The outer ring of a two-axis camera mount: it tilts, and a frame with the camera pans inside it.

Zero is where the axes cross; x is the tilt axis, y points aft, z is the pan axis. The tilt bearings are 4.15 mm bores, from x = ±44.6 to ±47.4. The frame's 3.9 mm pins lie on z, with shoulders at ±39.3 and tips at ±43; they must go in without tools. The frame's lens shade, a 29 mm disc centred at z = -3 and 38 mm ahead of the pan axis, sweeps a 40.7 mm radius about z as the frame pans 85° each way.

Four link swivels, each with a 2 mm pin and 2.3 mm between shoulder and retaining ring, need seats. Two pins point along x at y = 11, z = ±19, shoulders at x = -38.7; they bring up to 16 N. Two point along z at x = ±12, y = 7, shoulders at z = -30; they bring up to 25 N.

Everything swings inside a dome of 48.5 mm radius. We need 2000 a year.

With so many seats at fixed places, one ABS injection moulding is simpler than an assembly. It is parted on its middle plane; slides core the cross holes.

The band is 7.5 mm wide and 3.5 mm thick. Its sides are flattened: inside they stand at x = ±41.1, which clears the lens shade by 0.4 mm, and there the band is 3.1 mm thick. The lower crank stands closer: past 80° of pan the shade's rim would pass a square upper inner edge with only 0.2 mm to spare, and the frame's play could take most of that. So that edge has a 0.5 mm bevel, which nearly doubles the gap and leaves about 0.2 mm with all the play taken up. The upper crank is its mirror image. The tilt pins are moulded on, 3.9 mm in diameter, and reach x = ±48.

The frame's pins sit in 4.1 mm keyholes that open aft through a 3.6 mm neck. A 3.9 mm pin snaps through by hand. The band widens to 11 mm there.

Two cranks on one side and two shelves below carry the swivels. Draft thins them to about 2 mm at the pins, so the swivels turn with about 0.3 mm of end play. The cranks' tips reach about 47.8 mm from the centre, just inside the dome.

The model, in build123d:

```python
"""Gimbal ring."""

import math
from build123d import *

LEAD_IN = 0.3
DRAFT = 0.6  # injection mouldings
LEVER_T = 2
STOPPER_HOLE_Z = 2.6
PIN_HOLE = 2.1
PIN_PLAY = 0.15
RING_R, RING_T, RING_W, RING_FLAT, PIVOT_D, PIVOT_BOSS, PIVOT_NECK = 46, 3.5, 7.5, 43, 4, 11, 3.6
RING_SIDE, RING_PIN_X = (41.1, 44.2), 48  # the lens shade passes inside its flat sides
CLIP_X = 45.8
CLIP_BUSH = (7.2, 1.2)
TILT_CRANK = 22
TILT_VEE = 60
LUG_X = 38.85
CRANK_BEVEL = 0.5  # the lens shade passes the lower crank's inner edge
PAN_PINS = [(12, 7), (-12, 7)]
PAN_HORN_Z = -21.4
PAN_HORN_DROP = 3.2
ADD, CUT, KEEP = Mode.ADD, Mode.SUBTRACT, Mode.INTERSECT
LINK_OFF = PIN_PLAY + STOPPER_HOLE_Z
TILT_PINS = [(TILT_CRANK * math.cos(math.radians(TILT_VEE)), s * TILT_CRANK * math.sin(math.radians(TILT_VEE))) for s in (1, -1)]
PAN_LINK_Z = PAN_HORN_Z - PAN_HORN_DROP - LINK_OFF
SHELF_Z = PAN_LINK_Z - LINK_OFF


def plan(z):
    return Plane.XY.offset(z)


def side(x):
    return Plane.YZ.offset(x)


def front(y):
    """Square to y, x to the right and z up; it faces forward."""
    return Plane.XZ.offset(-y)


def shape(plane, points, r=0):
    points = list(points)
    area = sum(a[0] * b[1] - a[1] * b[0] for a, b in zip(points, points[1:] + points[:1]))
    face = Face(Wire.make_polygon([(*p, 0) for p in points[::1 if area > 0 else -1]]))
    return plane * (face.fillet_2d(r, face.vertices()) if r else face)


def rect(plane, u0, u1, v0, v1, r=0):
    return shape(plane, [(u0, v0), (u1, v0), (u1, v1), (u0, v1)], r)


def pad(plane, u, v, w, h, r=0):
    return rect(plane, u - w / 2, u + w / 2, v - h / 2, v + h / 2, r)


def disc(plane, u, v, d):
    return plane * Pos(u, v) * Face(Wire.make_circle(d / 2))


def lever_face(plane, a, ra, b, rb):
    """Two rounds and the tangents between them."""
    a, b = Vector(*a), Vector(*b)
    way = (b - a).normalized()
    out = [way.rotate(Axis.Z, s * math.degrees(math.acos((ra - rb) / (b - a).length))) for s in (1, -1)]
    return plane * Face(Wire([Edge.make_three_point_arc(a + out[0] * ra, a - way * ra, a + out[1] * ra), Edge.make_line(a + out[1] * ra, b + out[1] * rb),
                              Edge.make_three_point_arc(b + out[1] * rb, b + way * rb, b + out[0] * rb), Edge.make_line(b + out[0] * rb, a + out[0] * ra)]))


def both_sides(half):
    return [*half, *((-u, v) for u, v in half[::-1] if u)]


def keyhole_face(plane):
    """The seat of a frame pin, with the neck that it snaps through from behind."""
    neck = [(PIVOT_NECK / 2, 0), (PIVOT_NECK / 2, 2.2), (3, PIVOT_BOSS / 2 + 0.5)]
    return (disc(plane, 0, 0, PIVOT_D + 0.1) + shape(plane, both_sides(neck))).faces()[0]


inner, flat, depth = RING_R - RING_T, RING_FLAT - RING_T, PIVOT_BOSS / 2 + 0.5
with BuildPart() as trim:
    extrude(pad(front(0), 0, 0, 100, 100), RING_W / 2, both=True)
    extrude(disc(plan(0), 0, 0, PIVOT_BOSS), 50, both=True)
with BuildPart() as part:
    for r, x, z, taper, mode in ((RING_R, RING_SIDE[1], RING_FLAT, DRAFT, ADD), (inner, RING_SIDE[0], flat, -DRAFT, CUT)):
        extrude((disc(front(0), 0, 0, 2 * r) & pad(front(0), 0, 0, 2 * x, 2 * z)).faces()[0], depth, both=True, taper=taper, mode=mode)
    add(trim.part, mode=KEEP)
    for s in (1, -1):
        extrude(disc(side(s * (CLIP_X - CLIP_BUSH[1] - 0.2)), 0, 0, 6), -s)
        tip = disc(side(s * (RING_PIN_X - LEAD_IN)), 0, 0, PIVOT_D - 0.1)
        extrude(tip, -s * (RING_PIN_X - RING_SIDE[1]))
        extrude(tip, s * LEAD_IN, taper=45)
        extrude(keyhole_face(plan(s * (flat - 1))), RING_T + 2, dir=(0, 0, s), mode=CUT)
    for y, z in TILT_PINS:  # cranks for the tilt links, bevelled on the inner edge toward the middle
        s, near, far = math.copysign(1, z), -LUG_X + 0.1, -LUG_X - LEVER_T - 0.1
        outline = [(near, z + s * 3.1), (near, z - s * (3.1 - CRANK_BEVEL)), (near - CRANK_BEVEL, z - s * 3.1), (far, z - s * 3.1), (far, z + s * 3.1)]
        crank = extrude(shape(front(0), outline), -y - 4, taper=DRAFT, mode=Mode.PRIVATE)
        add(crank & Solid.extrude(lever_face(side(-50), (0, z), 3.6, (y, z), 2.8), (20, 0, 0)))
        extrude(disc(side(-50), y, z, PIN_HOLE), 20, mode=CUT)
    for x, y in PAN_PINS:  # shelves for the pan links' swivels
        s, under = math.copysign(1, x), SHELF_Z - LEVER_T - 0.1
        shelf = [(x + s * u, z) for u, z in ((-3, SHELF_Z + 0.1), (6, SHELF_Z + 0.1), (6, -flat - 1), (3, -flat - 1), (3, under), (-3, under))]
        reach = [(-RING_W / 2, -50), (RING_W / 2, -50), (RING_W / 2, -flat + 2), (y + 3, under - 1), (y + 3, 0), (-RING_W / 2, 0)]
        post = extrude(shape(front(0), shelf), y + 4, both=True, taper=DRAFT, mode=Mode.PRIVATE)
        add(post & Solid.extrude(shape(side(-30), reach), (60, 0, 0)))
        extrude(disc(plan(-50), x, y, PIN_HOLE), 30, mode=CUT)

result = part.part
```
